Everything in a robot's fogging unit stands on this part, and its electronics are mounted on it at a bench. It works in disinfectant fog and drips.

Sizes in mm from the centre; x across, y rearward:

- four M4 feet on spacers at (±140,±162)
- four columns, M5 screws from below, at (±134,±99); they bring 180 N with the tank full
- housing: rim 370 × 296, corners R16, stands on top; M4 screws come down through its lugs at (±193,±100) and need threads, with no access from below
- circuit board: M3, 10 above the underside, at (−82,21.5),(98,21.5),(−82,101.5),(98,101.5),(19,22.5)
- heat sink: M4 threads at (±54,125), screwed from below
- connector from below, 28 across, at (−140,−15)
- overflow tube, 18 across, at (121,56)
- drips land along y = 4, x −91 to 107, and must leave

One per robot; 1,000 a year.

A flat plate does this job, so it is laser cut from 3 mm aluminium 5052-H32, which stands damp without a coating that drips could creep under. Chlorine-based disinfectants pit bare aluminium, though, so a sample must stand in the liquid that will be fogged before the sheet is ordered.

The outline follows the housing's 370 × 296 mm rim. Ears 40 mm wide run out to the four feet, and short ones reach under the housing's lugs.

Each column brings 45 N, 63 mm from its foot. Taken on a strip only as wide as the ear, less the column's hole, that is 45 × 63/(34.5 × 3²/6) = 55 MPa, well under the sheet's yield of about 190.

Standoffs for the board and clinch nuts for the housing are pressed into drilled holes, so every screw there goes in from above. The connector has a 32 mm hole and the overflow tube a 20 mm one. Three 6 mm holes at y = 4, 70 mm apart, drain only some of the drips. Most land between the holes, and the sheet is level, so liquid can stand about 3 mm deep before it runs to one, and some stays until it dries. The board's underside is 7 mm above the sheet, clear of it. But the drips must leave, and as drawn the floor misses that need. Each hole must become a slot 6 mm wide and 66 mm long in x, about the same centre: the three then reach from x = −95 to 111, with only 4 mm of sheet between them for a drip to land on. The sheet left on either side of the row, even less the connector's hole, is 58 mm wide or more, against the 34.5 mm reckoned with above.

CAD program (build123d, mm):

```python
"""Atomizer floor."""

import math
from build123d import *

fitting_d = 22  # the connector's thread; its hole in this floor is 10 wider
standoff_d = 4.2
clinch_d = 5.4
socket_at = (-140, -15)
floor_t = 3
floor_ear = (40, 12)
housing_w = 370
housing_d = 296
side_r = 16
housing_lug = (193, 100)
housing_lug_w = 24
housing_lug_reach = 8
overflow_at = (121, 56)
overflow_tube = (18, 14, 94)  # outside, inside, length
sink_y = 107
shield_reach = 103
weep_d, weep_pitch = 6, 70  # holes along the line where drips land
oscillator_size, oscillator_x, oscillator_y = (190, 90), 8, 61.5  # the circuit board: its size, and its centre
board_hole_inset = 5
CLEAR = {3: 3.4, 4: 4.5, 5: 5.5, 6: 6.6}
ON = (Align.CENTER, Align.CENTER, Align.MIN)


def tan(degrees):
    return math.tan(math.radians(degrees))


def four(x, y, at=(0, 0)):
    return [(at[0] + i * x, at[1] + j * y) for j in (-1, 1) for i in (-1, 1)]


oscillator_holes = four(oscillator_size[0] / 2 - board_hole_inset, oscillator_size[1] / 2 - board_hole_inset) + [(11, -39)]
oscillator_screws = [(oscillator_x + x, oscillator_y + y) for x, y in oscillator_holes]
feet = four(140, 162)
housing_screws = four(*housing_lug)
columns = four(134, 99)
sink_screws = [(-54, sink_y + 18), (54, sink_y + 18)]
weeps = [(oscillator_x + k * weep_pitch, sink_y - shield_reach) for k in (-1, 0, 1)]


def peg(places, d, z0, z1, draft=0, mode=Mode.ADD):
    """Round bosses or holes, d across at z0, that narrow by draft toward z1."""
    d1 = d - 2 * abs(z1 - z0) * tan(draft)
    with Locations(*[(x, y, min(z0, z1)) for x, y in places]):
        if draft:
            Cone(*((d / 2, d1 / 2) if z1 > z0 else (d1 / 2, d / 2)), abs(z1 - z0), align=ON, mode=mode)
        else:
            Cylinder(d / 2, abs(z1 - z0), align=ON, mode=mode)


def bore(places, d, z0, z1, draft=0):
    peg(places, d, z0, z1, draft, Mode.SUBTRACT)


with BuildPart() as floor:
    with BuildSketch():
        RectangleRounded(housing_w, housing_d, side_r)
        with Locations(*[(x, 0) for x, y in feet[:2]]):
            RectangleRounded(floor_ear[0], 2 * (feet[-1][1] + floor_ear[1]), 10)
        with Locations(*[(0, y) for x, y in housing_screws[::2]]):
            RectangleRounded(2 * (housing_lug[0] + housing_lug_reach + 1), housing_lug_w, 3)
    extrude(amount=floor_t)
    for places, d in ((feet, CLEAR[4] + 0.5), (columns, CLEAR[5]), (oscillator_screws, standoff_d), (housing_screws, clinch_d), (sink_screws, CLEAR[4]),
                      ([socket_at], fitting_d + 10), ([overflow_at], overflow_tube[0] + 2), (weeps, weep_d)):
        bore(places, d, 0, floor_t)

result = floor.part
```
